A low indoor carrier vehicle has a welded frame. Short columns hold its top rails above its base plate.

- Stands on the flat base plate (height 0) and carries a rail 20 mm wide, whose underside is at 239 mm. Both joints are welded.
- Near the foot, a lug or a beam leg up to 79 mm high is welded to the inward face.
- Takes up to 700 N straight down, when the load stands at the vehicle's edge.
- The outward face holds a push-in cable saddle, which needs a 5 mm hole centred at 203 mm.
- The shell's wall is 11 mm outside the rail's outer side; cables fill 8.5 mm of that.
- Dry indoor use.
- 960 a year.

The load is small: 700 N on a 20 x 20 x 2 mm square tube, less the hole, is under 6 MPa. The neighbours decide the section instead. A 20 mm tube matches the rail above, so the sides are flush for welding, and its flat inward face takes the lug or beam leg. S235 welds readily to the rest of the frame.

Each piece is a square saw cut, 239 mm long, and one drilled hole. The 5 mm hole goes through the outward wall only, 203 mm up. It takes the saddle's peg, and it vents the tube, which would otherwise be closed at both ends by welding. Every column gets the hole, with or without a saddle, so there is one part to saw and stock.

The part in CadQuery (millimetres):

```python
"""Upright."""

import cadquery as cq

TOP = 290  # deck above the floor
CLEAR = 22  # ground clearance
HATCH_T = 6
PLATE = 3
TUBE, TUBE_WALL, TUBE_R = 20, 2, 3
BASE_Z = CLEAR + PLATE  # top of the base plate
FRAME_Z = TOP - HATCH_T  # top of the rails
UPRIGHT_L = FRAME_Z - TUBE - BASE_Z
SADDLE_Z = 228
SADDLE_HOLE = 5


def box_tube(length):
    bore = TUBE - 2 * TUBE_WALL
    outer = cq.Workplane("XY").rect(TUBE, TUBE).extrude(length).edges("|Z").fillet(TUBE_R)
    inner = cq.Workplane("XY").rect(bore, bore).extrude(length).edges("|Z").fillet(TUBE_R - TUBE_WALL)
    return outer.cut(inner)


saddle_hole = (
    cq.Workplane("YZ", origin=(TUBE / 2, 0, SADDLE_Z - BASE_Z))
    .circle(SADDLE_HOLE / 2)
    .extrude(-TUBE / 2)
)

upright = box_tube(UPRIGHT_L).cut(saddle_hole)  # vents the tube, and takes a cable saddle

result = upright
```
